Design the right-hand wall of a walking robot's equipment bay. It stiffens the floor, carries electronics and reaches out to a guard rail at front and rear.

Positions count from the hip line and the floor's top. The wall stands on M6 screws 85 mm ahead and 100 behind, set 13 mm inboard of its outer face. Rail clamps lie 215 ahead and 250 behind on the same inboard line. A lifting beam, 44 mm wide, rests on it 309 mm up, centred 28 behind. A trestle inside the wall, legs spread over the M6 screws, carries that beam's load.

Outside it holds six motor drivers, which shed heat through backs of 25 × 129 mm, and above them a 310 × 90 mm board. Inside, a tray with a further board spans from this wall to the left one; two M4 screws hold it here, 203 behind and 126.5 and 162.5 up. Cables must pass through, and a tie mount for them sits outside on an M3 screw, 45 behind and 120 up. A 106 mm service hatch in the floor, centred on the hip line and reaching almost to the wall, stays open. Two a year.

One folded sheet can be wall, bracket and heat sink. I take 2 mm 5052, which bends well, cut by laser.

The foot is a 26 mm flange turned inboard, over the M6 screws and the rail clamps. It is broken for 106 mm at the hip line so that the hatch stays clear. At both ends the wall runs on as arms to the clamps. They taper from 70 to 25 mm in front and from 100 to 45 behind, deepest where the bending is greatest.

The drivers' backs lie flat on the sheet, which spreads their heat. Their spacing is uneven, because each screw is driven from inside and has to miss the trestle's legs. Behind the board three openings of 76 × 70 mm let air through. Cables pass a 60 × 36 mm opening and two 25 mm holes, all sized for grommets. A 44 mm flange at the top lies between trestle and beam.

The model, in CadQuery:

```python
"""Right bulkhead, drawn lying on its outer face: x runs rearward from the hip line, y up from the floor's top, z inboard.
DRIVER_Z, LEG_BOARD_Z and TRAY_Z are heights over the ground the robot stands on."""

from math import radians, sin
import cadquery as cq

HIP_Z = 750
DEEP_R = 10.5
CLEAR = {3: 3.4, 4: 4.5, 5: 5.5, 6: 6.6}
LIP = 5
PELVIS_TOP = 213
BULKHEAD_BOLTS = [(168, -85), (168, 100)]
BAY_R = 20
EYE_Y = 28
DECK_Z, DECK_T = HIP_Z + PELVIS_TOP, 2.5
DECK_TOP = DECK_Z + DECK_T
GEAR_HATCH = 106
BULKHEAD_X, BULKHEAD_T, BULKHEAD_Y, BULKHEAD_H, BULKHEAD_EAVES, BULKHEAD_FOOT = 181, 2, (-125, 215), 309, 292, 26
FRONT_ARM, REAR_ARM = (-236, 25, 70), (271, 45, 100)  # reach to the rails: y, height at the tip and at the root
BULKHEAD_WAY, BULKHEAD_WAY_H, BATTERY_WAY = (60, 36), 28, (224, 21)
BULKHEAD_VENT, BULKHEAD_VENT_PITCH = (76, 70), 100  # behind the leg board
BEAM_W = 44
BEAM_SCREW_Y = 12
RAIL_Y = (-215, 250)
CLAMP_SCREW_Y = 13
GROMMET_HOLE = 25
DRIVER_Z = 1082
DRIVER_PITCH = 52
DRIVER_SCREW = 50
DRIVER_MID = sum(BULKHEAD_Y) / 2
DRIVER_Y = [-85, -33, 19, 89, 132, 175]  # every screw stands clear of the trestle's legs
STANDOFF_D = 4.2
LEG_BOARD_Z = 1208
LEG_BOARD_HOLES = [(x, y) for x in (-149, -52, 52, 149) for y in (-39, 39)]
TRAY_Z = 1110
TRAY_SCREWS = [(203, -18), (203, 18)]
RISER_TIE, BUS_WAY = (DRIVER_MID, 120), (DRIVER_MID - DRIVER_PITCH, 120)


def flange(x0, x1, edge, way, t, height):
    """A flange folded up from the sheet's edge at y = edge, which faces way (1 or -1) along y; the inside radius is t."""
    s = sin(radians(45))
    return (
        cq.Workplane("YZ", origin=(x0, 0, 0))
        .moveTo(edge, t)
        .lineTo(edge, 0)
        .threePointArc((edge + way * 2 * t * s, 2 * t * (1 - s)), (edge + way * 2 * t, 2 * t))
        .lineTo(edge + way * 2 * t, height)
        .lineTo(edge + way * t, height)
        .lineTo(edge + way * t, 2 * t)
        .threePointArc((edge + way * t * s, 2 * t - t * s), (edge, t))
        .close()
        .extrude(x1 - x0)
    )


def windows(spots, size, radius, t):
    """Round-cornered blocks to cut from the sheet."""
    return cq.Workplane("XY").pushPoints(spots).rect(*size).extrude(t).edges("|Z").fillet(radius)


CLAMP_BOLT_Y = [y + dy for y in RAIL_Y for dy in (-CLAMP_SCREW_Y, CLAMP_SCREW_Y)]

t, (y0, y1), inset = BULKHEAD_T, BULKHEAD_Y, BULKHEAD_X - BULKHEAD_BOLTS[0][0]
low, high = 2 * t, BULKHEAD_H - 2 * t
head = (EYE_Y - BEAM_W / 2, EYE_Y + BEAM_W / 2)

# the sheet: corners as (x, y) or (x, y, radius)
corners = [
    (REAR_ARM[0], low), (*REAR_ARM[:2], DEEP_R), (y1, REAR_ARM[2], BAY_R), (y1, BULKHEAD_EAVES, DEEP_R), (head[1], high - LIP), (head[1], high),
    (head[0], high), (head[0], high - LIP), (y0, BULKHEAD_EAVES, DEEP_R), (y0, FRONT_ARM[2], BAY_R), (*FRONT_ARM[:2], DEEP_R), (FRONT_ARM[0], low),
]
plate = cq.Workplane("XY").polyline([c[:2] for c in corners]).close().extrude(t)
for x, y, radius in [c for c in corners if len(c) > 2]:
    plate = plate.edges(cq.selectors.NearestToPointSelector((x, y, t / 2))).fillet(radius)

# holes and windows in the sheet
plate = (
    plate.copyWorkplane(cq.Workplane("XY"))
    .pushPoints([(y, DRIVER_Z - DECK_TOP + way * DRIVER_SCREW) for y in DRIVER_Y for way in (1, -1)])
    .circle(CLEAR[4] / 2)
    .cutBlind(t)
    .pushPoints([(DRIVER_MID + y, LEG_BOARD_Z - DECK_TOP + z) for y, z in LEG_BOARD_HOLES])
    .circle(STANDOFF_D / 2)
    .cutBlind(t)
    .pushPoints([(y, TRAY_Z - DECK_TOP + z) for y, z in TRAY_SCREWS])
    .circle(CLEAR[4] / 2)
    .cutBlind(t)
    .pushPoints([RISER_TIE])
    .circle(CLEAR[3] / 2)
    .cutBlind(t)
    .pushPoints([BUS_WAY, BATTERY_WAY])
    .circle(GROMMET_HOLE / 2)
    .cutBlind(t)
    .cut(windows([(DRIVER_MID, BULKHEAD_WAY_H)], BULKHEAD_WAY, DEEP_R, t))
    .cut(windows([(DRIVER_MID + k * BULKHEAD_VENT_PITCH, LEG_BOARD_Z - DECK_TOP) for k in (-1, 0, 1)], BULKHEAD_VENT, DEEP_R, t))
)

# flanges: two feet, either side of the gear hatch, and the head
for x0, x1 in ((FRONT_ARM[0], -GEAR_HATCH / 2), (GEAR_HATCH / 2, REAR_ARM[0])):
    plate = plate.union(flange(x0, x1, low, -1, t, BULKHEAD_FOOT))
plate = plate.union(flange(*head, high, 1, t, BULKHEAD_FOOT))

# bolt holes in the flanges
plate = (
    plate.copyWorkplane(cq.Workplane("XZ"))
    .pushPoints([(y, inset) for _, y in BULKHEAD_BOLTS])
    .circle(CLEAR[6] / 2)
    .cutBlind(-t)
    .pushPoints([(y, inset) for y in CLAMP_BOLT_Y])
    .circle(CLEAR[5] / 2)
    .cutBlind(-t)
    .copyWorkplane(cq.Workplane("XZ", origin=(0, BULKHEAD_H - t, 0)))
    .pushPoints([(EYE_Y + way * BEAM_SCREW_Y, inset) for way in (1, -1)])
    .circle(CLEAR[6] / 2)
    .cutBlind(-t)
)

result = plate
```
